Eight pivot pins are pressed into the forks of a centrifuge rotor. Each needs a backing piece on the fork's rear face, through which a screw holds the pin in.

- The pin's bore is 18 mm across. The pin ends 0.5 mm inside the rear face and has an M8 thread, 13 mm deep.
- The screw is a countersunk M8 x 16, head 16 mm across and 4.4 high. Its head must not stand out.
- On one side, the flat face runs into an R9 inside fillet from 11 mm off the bore's axis. The fork is 35 mm high, centred on the bore.
- It spins at 4,500 rpm, about 145 mm from the rotor's axis. The pin's cross load doesn't reach it.
- Wiped with detergent and 70% ethanol.
- 4,000 a year.

The piece has to bridge an 18 mm bore and bear on the fork, not on the pin, so that the screw draws the pin's shoulder tight. A diameter of 22 mm gives a 2 mm seat all round and is the most that fits before the fillet.

It is 5.5 mm thick. That sinks the 4.4 mm screw head and leaves a short straight land in the 8.5 mm hole below the countersink. The screw then has 16 - 5.5 - 0.5 = 10 mm in the pin, within its 13 mm of thread.

Stainless 303 turns freely from bar and needs only passivating; the load is little more than the screw's pull. The outer rim has a 0.8 mm chamfer, since hands and cloths reach it.

CAD program (build123d, mm):

```python
"""Pin washer."""

from build123d import *

CLEARANCE = {2.5: 2.7, 4: 4.3, 8: 8.5}
HEAD_D = {2.5: 5.6, 4: 8.96, 8: 16.8}  # countersunk heads, to the sharp edge: M2.5 and M4 to ISO 10642, M8 to DIN 7991
PIN_SCREW = 8
WASHER_D, WASHER_T, WASHER_CHAMFER = 22, 5.5, 0.8

with BuildPart() as washer:
    with BuildSketch():
        Circle(WASHER_D / 2)
    extrude(amount=WASHER_T)
    chamfer(washer.edges().sort_by(Axis.Z)[-1], WASHER_CHAMFER)
    with Locations((0, 0, WASHER_T)):
        CounterSinkHole(CLEARANCE[PIN_SCREW] / 2, HEAD_D[PIN_SCREW] / 2, counter_sink_angle=90)

result = washer.part
```
